- Takes the pull of a hanging cable and hose bundle where it arrives at a robot's gripper, so that no plug or fitting feels it.
- Positions: behind the tool axis, and below the tool's mounting face.
- Beam: upright side face from 110 to 160 mm below, with a T-slot for M6 nuts at 135 mm. It ends 206 mm behind the axis.
- Bundle: 13 mm thick, held by a clamp with one M6 screw, about 165 mm behind and 105 below. It then runs forward and up, to 65 mm behind and 53 below.
- Tugs of up to 100 N in any direction as the wrist turns.
- 1,000 needed each year.

The clamp point lies above the beam, where there is nothing to screw to. A flat plate on the beam's side reaches it without a bend. I laser cut it from 8 mm 6061. That thickness gives the clamp's M6 screw eight turns of thread in the plate itself, so no nut sits behind it.

Two M6 screws, 60 mm apart, go into the beam's slot. The clamp is only 30 mm above their line. A 100 N tug along the plate makes 3 Nm, or 50 N more on each screw. A tug square off the plate tips it about its lower edge and puts 100 × 53 / 23 = 230 N on the two together.

The plate rises behind the bundle to 15 mm above the mounting face, and its upper rear corner is cut off at a slant. It so backs the bundle on its way forward, except at the window in the middle, which takes out about 40 g: the bundle crosses its 38 mm with nothing behind it. Sharp from the laser, the plate's edges would chafe the bundle: the window's, the front one, and most of all the lower one, over which the hanging bundle comes up to the clamp and moves as the wrist turns. So I have all of them milled to a radius of 1 mm on the bundle's side after the laser. Corners have radii of 3 to 6 mm.

CAD program (CadQuery, mm):

```python
"""Cable gusset. x runs forward from the tool axis, y up from the mounting face, and z out from the beam's side."""

import cadquery as cq

CLEARANCE = {3: 3.4, 4: 4.5, 5: 5.5, 6: 6.6, 8: 9, 10: 11, 12: 13.5, 16: 17.5, 20: 24}

GUSSET = [(-206, -158, 4), (-120, -158, 4), (-120, -107, 4), (-76, -107, 4), (-76, 15, 3), (-113, 15, 3), (-206, -70, 6)]
GUSSET_WINDOW = [(-150, -98, 4), (-112, -98, 4), (-112, -32, 4), (-150, -62, 4)]
GUSSET_THICK, GUSSET_SCREWS, GUSSET_CLIP = 8, [(-195, -135), (-135, -135)], (-165, -105)
GUSSET_ROUND = 1  # on the edges toward the bundle, the window's too, so that they don't chafe it


def slab(corners, thick):
    """Extrudes an outline through the corners (x, y, radius), each rounded by its radius."""
    body = cq.Workplane("XY").polyline([(x, y) for x, y, _ in corners]).close().extrude(thick)
    for x, y, radius in corners:
        body = body.edges(cq.selectors.NearestToPointSelector((x, y, thick / 2))).fillet(radius)
    return body


result = (
    slab(GUSSET, GUSSET_THICK)
    .cut(slab(GUSSET_WINDOW, GUSSET_THICK))
    .faces(">Z")
    .edges()
    .fillet(GUSSET_ROUND)
    .faces(">Z")
    .workplane(origin=(0, 0, 0))
    .pushPoints(GUSSET_SCREWS)
    .hole(CLEARANCE[6])
    .pushPoints([GUSSET_CLIP])
    .hole(6)
)
```
